Fixed half of the joint at which a drone's arm folds down by 92°. Datum: the butt face at x = 0, outboard positive, and the arm's axis at z = 0.

- Inboard it takes a 30 mm aluminium tube.
- The pivot is a shoulder bolt, 6 x 25 mm, across the arm at x = 0, z = -27.
- The moving half's tongue, 14 mm wide with its bush flanges, turns on it. The tongue is rounded to 7 mm, and its flat underside, 7 mm below the pivot, must meet a stop when folded.
- A 10 mm wide latch hooks behind a catch, with its face at x = -8.15 between z = 22.5 and 27.
- Leads pass on the axis through a snap bush: 22 mm hole, 5 mm panel, head 24.5 x 1.8 mm.
- A hose runs below z = -40.

Thrust brings 38 N m, which closes the butt faces. A dropped arm puts an estimated 11 kN on the pivot. It stands in spray. 900 a year.

A dropped arm governs this part, so it is one solid piece, milled from 6061-T6 and anodised. The pivot hole is reamed to 6.03 mm.

The sleeve is 35 mm across and 45 mm long. Its 30.2 mm bore takes 38 mm of tube with room for adhesive, and three rivet holes back up the bond. A 7 mm floor remains, recessed 2 mm for the bush's head, which leaves the 5 mm panel.

The fork is 26 mm wide with a 14.1 mm gap, so the tongue has 0.1 mm of play. Each cheek is 5.95 mm thick, but the 25 mm shoulder ends 1 mm short of the far face: 5.5 kN over 6 x 4.95 mm is about 185 MPa, below 6061's yield.

The fork's floor stands 7.4 mm behind the pivot and runs to 11 mm below it. The swinging tongue clears it and then meets its lower edge at 92°.

On top, the catch is 8 mm long and rises to z = 27. Its 3 mm front bevel lets the latch ride over.

The model, in CadQuery:

```python
"""Inner hinge."""

import math
import cadquery as cq

ARM_D = 30
BOND = 0.2
SLEEVE_D, SLEEVE_L, SLEEVE_FLOOR, WIRE_WAY = 35, 45, 7, 22
LINER_SEAT_D = 25
LINER_SEAT = 2
RIVET_X = 35
RIVET_HOLE = 3.3
PIVOT_Z, LUG_R, LUG_FLAT, LUG_L, LUG_BEVEL, HEEL_GAP, HEEL = -27, 7, 6, 16, 4, 0.4, 11  # the fork's floor reaches HEEL under the pivot
FORK_W = 26
FORK_GAP = 14.1
PIVOT_HOLE = 6.03
PAD_L = 18
PAD_LOW = -18.5
PAD_TOP = 19.5
PAD_W = 16
PAD_ROUND = 4.5
LUG_ROUND = 2.2
CATCH_L, CATCH_Z, CATCH_RAMP, CATCH_ROUND = 8, 27, 3, 2


def polar(r, angle):
    return r * math.cos(math.radians(angle)), r * math.sin(math.radians(angle))


def pad(width, z):
    """The sleeve's round with a flat pad out to z, its flanks rounded into the sleeve."""
    r = SLEEVE_D / 2
    side = math.copysign(1, z)
    round_y = width / 2 + PAD_ROUND
    round_z = side * math.sqrt((r + PAD_ROUND) ** 2 - round_y**2)
    k = r / (r + PAD_ROUND)
    return (
        cq.Workplane("YZ")
        .moveTo(0, z)
        .lineTo(width / 2, z)
        .lineTo(width / 2, round_z)
        .tangentArcPoint((k * round_y, k * round_z), relative=False)
        .threePointArc((r, 0), (0, -side * r))
        .mirrorY()
        .extrude(-PAD_L)
    )


# the sleeve, its two pads and the lug round the pivot
half = cq.Workplane("YZ").circle(SLEEVE_D / 2).extrude(-SLEEVE_L)
half = half.union(pad(FORK_W, PAD_LOW)).union(pad(PAD_W, PAD_TOP))

heel, (out, down) = PIVOT_Z - HEEL, polar(LUG_R, -65)
lug = (
    cq.Workplane("XZ")
    .moveTo(0, PAD_LOW)
    .lineTo(-LUG_L, PAD_LOW)
    .lineTo(-LUG_L, heel + LUG_BEVEL)
    .lineTo(-LUG_L + LUG_BEVEL, heel)
    .lineTo(-LUG_R, heel)
    .lineTo(out, PIVOT_Z + down)
    .threePointArc((LUG_R, PIVOT_Z), (math.sqrt(LUG_R**2 - LUG_FLAT**2), PIVOT_Z + LUG_FLAT))
    .lineTo(0, PIVOT_Z + LUG_FLAT)
    .close()
    .extrude(FORK_W / 2, both=True)
)
half = half.union(lug)

# the arm's bore and the way for the wires
half = half.cut(cq.Workplane("YZ").circle(WIRE_WAY / 2).extrude(-SLEEVE_L))
half = half.cut(
    cq.Workplane("YZ")
    .workplane(offset=-SLEEVE_FLOOR)
    .circle((ARM_D + BOND) / 2)
    .extrude(-(SLEEVE_L - SLEEVE_FLOOR))
)
half = half.faces("<X").edges().chamfer(0.5)

# the liner's head lies under the butt face
half = half.cut(cq.Workplane("YZ").circle(LINER_SEAT_D / 2).extrude(-LINER_SEAT))

# rivet holes: one on each side and one on top
half = half.cut(
    cq.Workplane("XZ", origin=(-RIVET_X, 0, 0)).circle(RIVET_HOLE / 2).extrude(SLEEVE_D, both=True)
)
half = half.cut(cq.Workplane("XY", origin=(-RIVET_X, 0, 0)).circle(RIVET_HOLE / 2).extrude(SLEEVE_D))

# the floor of the fork stops the folded arm
fork = (
    cq.Workplane("XY", origin=(-LUG_R - HEEL_GAP, 0, PAD_LOW - 4 * LUG_R))
    .box(3 * LUG_R, FORK_GAP, 4 * LUG_R, centered=(False, True, False))
    .edges("|X")
    .fillet(LUG_ROUND)
)
half = half.cut(fork)

catch = (
    cq.Workplane("XZ")
    .moveTo(-CATCH_L, PAD_TOP)
    .lineTo(0, PAD_TOP)
    .lineTo(0, CATCH_Z - CATCH_RAMP)
    .lineTo(-CATCH_RAMP, CATCH_Z)
    .lineTo(-CATCH_L + CATCH_ROUND, CATCH_Z)
    .tangentArcPoint((-CATCH_L, CATCH_Z - CATCH_ROUND), relative=False)
    .close()
    .extrude(PAD_W / 2, both=True)
)
half = half.union(catch)

half = half.cut(
    cq.Workplane("XZ", origin=(0, 0, PIVOT_Z)).circle(PIVOT_HOLE / 2).extrude(FORK_W, both=True)
)

result = half
```
